- During transport, three hose sinkers stand on an equipment shelf. This part keeps them upright and stops them from knocking together.
- Each sinker is a stainless cylinder, 25 mm across, 110 mm long and 390 g. A fine screen runs round it from 26 to 46 mm above its foot and must not be rubbed.
- Datum: the centre of the round aluminium shelf, radius 185 mm. Seen from above, x and y are the shelf's own axes turned 35° anticlockwise. Free floor lies beyond x = 80 mm, on the side where y is below −15 mm.
- The rack is carried by hand and tilts. At the shore the sinkers are pulled out without tools, often wet.
- 20 a year.

Sinkers that are pulled out by wet hands want a soft grip and no clips. I cut a block of closed-cell foam, which doesn't soak up water, and glue it to the shelf.

The holes are 24 mm for the 25 mm sinkers, so the foam holds each one by 1 mm of squeeze. The block is 20 mm high. That steadies the foot and ends 6 mm below the screen.

A pitch of 33 mm leaves 8 mm of foam between neighbouring sinkers, so they can't touch. The outline is a slot shape, 106 by 40 mm, with 8 mm round the outer holes. It fits the free floor between the battery gear and the rim. Outline and holes come from one laser cut through flat sheet, with no tooling to pay for at 20 a year.

The model, in FreeCAD:

```python
"""Strainer holder, for the three sinkers.

The origin is the middle hole's centre on the shelf's top face, z up.
It lies at x = 112, y = -72 from the shelf's centre.
"""

import FreeCAD as App
import Part
from FreeCAD import Vector

STRAINER_D = 25
STRAINER_PITCH = 33
HOLDER_W = 40
HOLDER_T = 20
HOLDER_GRIP = 1
STRAINER_Y = [k * STRAINER_PITCH for k in (1, 0, -1)]

r = HOLDER_W / 2
y = STRAINER_PITCH
outline = Part.Wire([
    Part.LineSegment(Vector(r, -y, 0), Vector(r, y, 0)).toShape(),
    Part.Arc(Vector(r, y, 0), Vector(0, y + r, 0), Vector(-r, y, 0)).toShape(),
    Part.LineSegment(Vector(-r, y, 0), Vector(-r, -y, 0)).toShape(),
    Part.Arc(Vector(-r, -y, 0), Vector(0, -y - r, 0), Vector(r, -y, 0)).toShape(),
])
holder = Part.Face(outline).extrude(Vector(0, 0, HOLDER_T))

holes = [
    Part.makeCylinder((STRAINER_D - HOLDER_GRIP) / 2, HOLDER_T, Vector(0, y, 0))
    for y in STRAINER_Y
]
holder = holder.cut(holes)

result = holder
Part.show(result)
```
